This part joins the end of a lifting arm to the swivel under it. The datum is the swivel axis, with x along the arm. Above stand two steel cheeks, 12 mm thick and 74 mm long in x, with inner faces 30 mm to each side of the axis. Below, the swivel housing centres on a spigot of 76 mm, 3 mm high, and takes four M10 screws from underneath on a 116 mm circle at 30, 150, 210 and 330°. A brake hangs from two M8 screws put in from above at x = ±27, y = −57 mm. The swivel and its load weigh up to 0.9 kN and add 160 N m of tilt. Make 40 a year.

The cheeks are welded on and the swivel must sit square, so I start from laser-cut S355 and machine the seat after welding. A 20 mm plate gives each M10 screw two diameters of thread. The four threads lie beyond the ends of the cheeks, so screws may come out on top. Shared between screw rows 58 mm apart, 160 N m pulls about 1.4 kN on each.

The seat is 76 mm across and 4 mm deep, so the 3 mm spigot never bottoms. The brake's screws sit in 18 mm countersinks whose edges stay 6 mm from the cheek, clear of its weld. They set the plate's size: 136 mm square leaves 2 mm outside them.

CAD program (FreeCAD, mm):

```python
"""Upright flange."""

import FreeCAD as App
import Part
from FreeCAD import Vector
from math import cos, radians, sin

Z = Vector(0, 0, 1)
CLEAR = {4: 4.5, 5: 5.5, 6: 6.6, 8: 9, 10: 11, 12: 13.5, 16: 17.5}
FLANGE_W = 136
FLANGE_T = 20
HOUSING_SPIGOT = (76, 3)
HOUSING_BOLT_CIRCLE, HOUSING_BOLT_ANGLES = 116, (30, 150, 210, 330)
BRACKET_SCREWS = ((-27, -57), (27, -57))
BRACKET_SINK = 18


def stud(d, length, at=Vector(0, 0, 0), along=Z):
    return Part.makeCylinder(d / 2, length, at, along)


def countersunk(d, sink, depth, at, along):
    cone = Part.makeCone(sink / 2, d / 2, (sink - d) / 2, at, along)
    return stud(d, depth, at, along).fuse(cone)


def block(size, at=Vector(0, 0, 0), radius=0):
    """A block that stands on at, with its upright edges rounded."""
    w, h, tall = size
    shape = Part.makeBox(w, h, tall, at - Vector(w / 2, h / 2, 0))
    if radius:
        upright = [e for e in shape.Edges if e.BoundBox.ZLength > tall / 2]
        shape = shape.makeFillet(radius, upright)
    return shape


def polar(d, angle, z=0):
    return Vector(d / 2 * cos(radians(angle)), d / 2 * sin(radians(angle)), z)


def make_upright_flange():
    flange = block((FLANGE_W, FLANGE_W, FLANGE_T), radius=6)
    flange = flange.cut(stud(HOUSING_SPIGOT[0], HOUSING_SPIGOT[1] + 1))
    for angle in HOUSING_BOLT_ANGLES:
        flange = flange.cut(stud(10, FLANGE_T, polar(HOUSING_BOLT_CIRCLE, angle)))
    for x, y in BRACKET_SCREWS:
        flange = flange.cut(countersunk(CLEAR[8], BRACKET_SINK, FLANGE_T, Vector(x, y, FLANGE_T), -Z))
    return flange.removeSplitter()


result = make_upright_flange()
Part.show(result)
```
